- Closes the back of a robot's wrist housing, behind a motor, and comes off for service.
- Datum: middle of the housing's rear face, y across, z up.
- Rear face: about 68 × 63 mm, with rounded edges. The opening is 46 mm square, with a side channel out to y = 27.5 and 28 mm high.
- Four M3 threads at y ±28, z ±23.
- A 1 mm rubber gasket lies between, squeezed to 0.8 mm.
- The motor ends 2 mm inside the rear face.
- The wrist pitches about an axis 47 mm in front of this face, and everything behind it must stay within 70 mm of that axis.
- IP54, 0 to 45 °C, occasional knocks, white like the arm.
- 200 pieces a year.

Since the motor stops 2 mm inside the face, a flat plate is enough, with no dome to form or cast. It is laser cut from 5052-H32 sheet and painted.

The thickness is 3 mm because only four screws, up to 56 mm apart, press the gasket. Half of that would bend eight times as much between them.

The outline is 66 × 59 mm with 6 mm corners, 1 to 2 mm inside the housing's edge, so it neither overhangs nor catches. Its outer face lies 47 + 0.8 + 3 = 50.8 mm behind the pitch axis. The farthest edge swings at √(50.8² + 29.5²) = 59 mm, well within 70.

Four 3.4 mm holes take M3 button heads, which stand only 1.65 mm proud.

CAD program (FreeCAD, mm):

```python
"""Wrist cap, drawn flat: x is the brief's y, and y points down, against the brief's z. z = 0 is the face on the gasket, 0.8 mm behind the housing's rear face, and the plate grows outward."""

import FreeCAD as App
import Part
from FreeCAD import Vector

WRIST_HALF = 34
WRIST_END = 30

CLEAR = {3: 3.4, 4: 4.5, 5: 5.5, 6: 6.6, 8: 9, 10: 11}
WRIST_CAP = 3


def oblong(x0, x1, y0, y1, r, thick):
    box = Part.makeBox(x1 - x0, y1 - y0, thick, Vector(x0, y0, 0))
    corners = [e for e in box.Edges if e.BoundBox.ZLength > thick / 2]
    return box.makeFillet(r, corners)


WRIST_CAP_SCREWS = [(y, z) for y in (-28, 28) for z in (-23, 23)]

thick = WRIST_CAP
plate = oblong(1 - WRIST_HALF, WRIST_HALF - 1, 0.5 - WRIST_END, WRIST_END - 0.5, 6, thick)
holes = [Part.makeCylinder(CLEAR[3] / 2, thick + 2, Vector(x, y, -1)) for x, y in WRIST_CAP_SCREWS]

result = plate.cut(holes)
Part.show(result)
```
